Between a robot's tool flange and the flat deck of its tote gripper there must be room for air fittings and hoses. This part makes that room and carries the gripper.

Take x along the tote and y across it, from the flange axis.
- Above: an air swivel with a round face 135 mm across. Six M10 screws pass through it into the flange, at (0, ±50) and (±43.3, ±25). Their heads, 16 mm across, bear on this part and are tightened from below.
- Below: the deck, 5 mm thick, with holes for M5 screws at (±60, ±65).
- At least 70 mm between swivel and deck.
- Load: 35 kg hangs below, its centre about 130 mm under this part, lifted at 1 g and tilted by up to 30°.
- The part counts against the robot's payload.
- 1,500 a year.

A length of steel box section gives two parallel faces and the height between them with one saw cut at each end. 160 × 80 × 5 mm suits: between its rounded corners the flat is 140 mm wide, enough for the 135 mm swivel face, and 80 mm leaves the hoses their room. Cut 160 mm long, it takes in all four deck screws.

The M10 screws go through 11 mm holes in the upper wall. Opposite each, an 18 mm hole in the lower wall passes the screw's head and the key. The deck's M5 threads are tapped straight into the 5 mm wall.

Tilted by 30° in a 1 g lift, the load pushes sideways with 343 N. Each corner then bends with 343 × 75 / 4 = 6,400 N·mm, or 10 MPa. The upper wall has more to carry, as the side walls pull on it 34 mm outside its outer screws. The load draws each side wall down with 595 / 2 = 298 N. Its centre is 170 mm below the middle of the part and the side walls are 155 mm apart, so tipping adds 343 × 170 / 155 = 376 N to one of them. The upper wall then bends with at most about 674 × 34 + 6,400 = 29,300 N·mm, or 51 MPa across two screw holes. Mild steel yields at 235 MPa. At about 2.7 kg it is heavier than an aluminium block frame might be; cheap stock and sound threads decide for steel.

CAD program (build123d, mm):

```python
"""Gripper riser. z = 0 is its upper face, on the swivel, and z points down to the deck."""

import math
from collections import namedtuple
from build123d import *

Cut = namedtuple("Cut", "kind side level spots d depth above inner outline fine", defaults=(0, 0, 0, 0, None, 0))


def polar(radius, angle, about=(0, 0)):
    return about[0] + radius * math.cos(math.radians(angle)), about[1] + radius * math.sin(math.radians(angle))


def circle_of(count, diameter, start=0, about=(0, 0)):
    return [polar(diameter / 2, start + 360 * k / count, about) for k in range(count)]


def grid(wide, high, about=(0, 0)):
    return [(about[0] + u * wide / 2, about[1] + v * high / 2) for u, v in ((-1, -1), (1, -1), (1, 1), (-1, 1))]


def oblong(wide, high, radius, about=(0, 0)):
    return [(*corner, radius) for corner in grid(wide, high, about)]


def inset(corners, by):
    """The corners of an anticlockwise outline, moved inward."""
    result = []
    for before, corner, after in zip(corners[-1:] + corners, corners, corners[1:] + corners[:1]):
        a, b = ((Vector(*q[:2]) - Vector(*p[:2])).normalized() for p, q in ((before, corner), (corner, after)))
        shift = Vector(0, 0, 1).cross(a + b) * (by / (1 + a.dot(b)))
        result.append((corner[0] + shift.X, corner[1] + shift.Y, *[max(r - by, 3) for r in corner[2:]]))
    return result


def stepped(start, outside, inside=()):
    """Half section (radius, place) of a turned piece. Steps are (diameter, to), cones (diameter, diameter, to)."""
    def line(steps):
        points, at = [], start
        for *sizes, to in steps:
            points += [(sizes[0] / 2, at), (sizes[-1] / 2, to)]
            at = to
        return points
    points = line(outside) + line(inside or [(0, outside[-1][-1])])[::-1]
    return [p for p, before in zip(points, points[-1:] + points) if p != before]


LEAD = 0.5  # lead-in chamfer
DRILL_POINT, MARK_POINT, CENTRE_HOLE = 140, 118, 2.5
PITCH = {3: 0.5, 4: 0.7, 5: 0.8, 6: 1, 8: 1.25, 10: 1.5, 12: 1.75, 16: 1.5, 20: 1.5}
CLEAR = {3: 3.4, 4: 4.5, 5: 5.5, 6: 6.6, 8: 9, 10: 11, 12: 13.5}
TOOL_SCREWS = circle_of(6, 100)
RISER, RISER_LONG = (160, 80, 5), 160  # wide, high, wall
RISER_SCREWS = grid(120, 130)
RISER_CUTS = {"tool screws": Cut("drill", "-Z", 0, [(y, x) for x, y in TOOL_SCREWS], CLEAR[10], 10),
              "way for screws and driver": Cut("drill", "+Z", RISER[1], [(y, x) for x, y in TOOL_SCREWS], 18, 12),
              "deck screws": Cut("tap", "+Z", RISER[1], RISER_SCREWS, 5, 8)}
ADD = Mode.ADD
CUT = Mode.SUBTRACT


def on(side, level=0, spot=(0, 0), turn=0):
    """A place on the face that looks toward `side`, with z out of that face."""
    axis = "XYZ".index(side[1])
    origin, normal = list(spot), [0, 0, 0]
    origin.insert(axis, level)
    normal[axis] = int(side[0] + "1")
    return Plane(origin, x_dir=(0, 1, 0) if axis == 0 else (1, 0, 0), z_dir=normal).location * Rot(0, 0, turn)


def outline(corners):
    """A sketch through corners (u, v) or (u, v, radius)."""
    with BuildSketch() as sketch:
        Polygon(*[corner[:2] for corner in corners], align=None)
        for u, v, *radius in corners:
            if radius and radius[0]:
                fillet(sketch.vertices().sort_by_distance((u, v, 0))[0], radius[0])
    return sketch.face()


def across(axis, level):
    return on({"X": "+X", "Y": "-Y", "Z": "+Z"}[axis], level)


def prism(sketch, axis, start, end, mode=ADD):
    return extrude(across(axis, start) * sketch, end - start, dir=[axis == name for name in "XYZ"], mode=mode)


def pitch_of(cut):
    return cut.fine or PITCH.get(cut.d)


def drilled(cut):
    """Diameter and full-diameter depth of the drill for a hole, a thread or a reamed hole."""
    if cut.kind == "tap":
        return round(cut.d - pitch_of(cut), 2), cut.depth + 2 * pitch_of(cut)
    return (cut.d - 0.2, cut.depth + 0.6) if cut.kind == "ream" else (cut.d, cut.depth)


def machine(*cuts, faces=()):
    """Faces, bores, pockets, holes and threads; with `faces`, the same on each of these slanting places."""
    chips = []
    for cut in cuts:
        axis, out, r = cut.side[1], int(cut.side[0] + "1"), cut.d / 2
        if cut.outline:
            shape = outline(inset(cut.outline, -r)).cut(outline(inset(cut.outline, r))).face() if cut.kind == "groove" else outline(cut.outline)
            chips += [prism(Pos(*spot) * shape, axis, cut.level - out * cut.depth, cut.level + out * (cut.above + 1), Mode.PRIVATE).solid() for spot in cut.spots]
            continue
        if cut.kind == "spot":
            profile = [(0, 0), (r, 0), (r, cut.above + 1), (0, cut.above + 1)]
        elif cut.kind == "groove":
            profile = stepped(-cut.depth, [(cut.inner + 2 * cut.d, 0)], [(cut.inner, 0)])
        elif cut.kind == "centre":
            profile = [(0, -CENTRE_HOLE), (CENTRE_HOLE * math.tan(math.pi / 6), 0), (0, 0)]
        elif cut.kind == "bore":
            profile = [(0, -cut.depth), (r, -cut.depth), (r, -LEAD), (r + LEAD, 0), (0, 0)]
        else:
            drill, deep = drilled(cut)
            point = drill / 2 / math.tan(math.radians((MARK_POINT if cut.kind == "mark" else DRILL_POINT) / 2))
            profile = [(0, -deep - point), (drill / 2, -deep)] + [(drill / 2, -cut.depth), (r, -cut.depth)] * (drill < cut.d) + [(r, 0), (0, 0)]
        tool = Solid.revolve(Face(Wire.make_polygon([(x, 0, z) for x, z in profile])), 360, Axis.Z)
        chips += [on(cut.side, cut.level, spot) * tool for spot in cut.spots]
    if chips:
        add([face * chip for face in faces for chip in chips] or chips, mode=CUT)


wide, high, wall = RISER
with BuildPart() as riser:
    prism(outline(oblong(wide, high, 2 * wall, (0, high / 2))), "Y", -RISER_LONG / 2, RISER_LONG / 2)
    prism(outline(oblong(wide - 2 * wall, high - 2 * wall, wall, (0, high / 2))), "Y", -RISER_LONG / 2, RISER_LONG / 2, CUT)
    machine(*RISER_CUTS.values())

result = riser.part
```
